- Job: spread a caster's bolt load inside the thin side wall of a sweep's housing.
- Datum: the foot shaft's axis, with s up the 15 degree slope and h square to it.
- The wall is 2.66 mm steel. Its inner face is 130 mm from the housing's mid-plane.
- Two 3/8 in short-neck carriage bolts (necks 4 mm deep, heads 4.8 mm high) pass outward at s 138.5, h 45.7 and s 163.1, h 137.5. They are turned 15 degrees to the slope.
- Below is a steel deck with its top at h 34. From 124.7 mm off the mid-plane its edge bends down to the wall, with a 5.3 mm outside radius. The roof's inside is at h 179.
- Rubber paddles pass 114.3 mm from the mid-plane. Part and bolt heads must stay clear of them.
- Load: 2.9 kN upward at the wheel, 131 mm outside the wall.
- Dusty grain.
- 800 a year, two per sweep.

The wheel's load tries to pull the lower bolt through the wall: 2.9 kN x 131 mm is 380 Nm. A washer would leave that to the 2.66 mm sheet. This plate ties both bolts together and carries the load down to the deck.

It is 5 mm S235, laser cut, welded to the deck's edge and powder coated with it. At 5 mm it holds the whole 4 mm neck of each bolt in a square hole, so the bolts cannot turn. Plate and heads together stand 9.8 mm off the wall, which leaves 5.9 mm to the paddles.

The foot is 170 mm long, for the weld, a 3 mm fillet on the paddles' side, where the plate meets the flat of the deck. The weld must leave out 30 mm under the lower bolt: its 21 mm head ends 1.2 mm above the deck and would ride up on the bead. That leaves 140 mm of weld. The plate narrows to 90 mm at h 170, where only the upper bolt needs backing, and stops 9 mm below the roof. The top corners have a 12 mm radius.

CAD program (CadQuery, mm):

```python
"""Caster cheek. Stands on the deck's edge behind a caster's bolts, and keeps their load off the housing's thin side wall."""

import cadquery as cq

PLATE = 5
PLAY = 0.8  # round a bolt
BOLT = 9.53  # 3/8" UNC
INCLINE, SHAFT_Z = 15, 163
DECK_H = 34
CHEEK_FOOT, CHEEK_TOP, CHEEK_H = (80, 250), (120, 210), 170
CASTER_BOLTS = [(122, z) for z in (243, 338)]

# Square holes for carriage bolts, upright while the cheek leans with the housing
holes = (
    cq.Workplane("XY")
    .transformed(rotate=(0, 0, -INCLINE))
    .pushPoints([(x, z - SHAFT_Z) for x, z in CASTER_BOLTS])
    .rect(BOLT + PLAY, BOLT + PLAY)
    .extrude(PLATE)
)

cheek = (
    cq.Workplane("XY")
    .polyline([(CHEEK_FOOT[0], DECK_H), (CHEEK_FOOT[1], DECK_H), (CHEEK_TOP[1], CHEEK_H), (CHEEK_TOP[0], CHEEK_H)])
    .close()
    .extrude(PLATE)
    .edges("|Z and >Y")
    .fillet(12)
    .cut(holes)
)

result = cheek
```
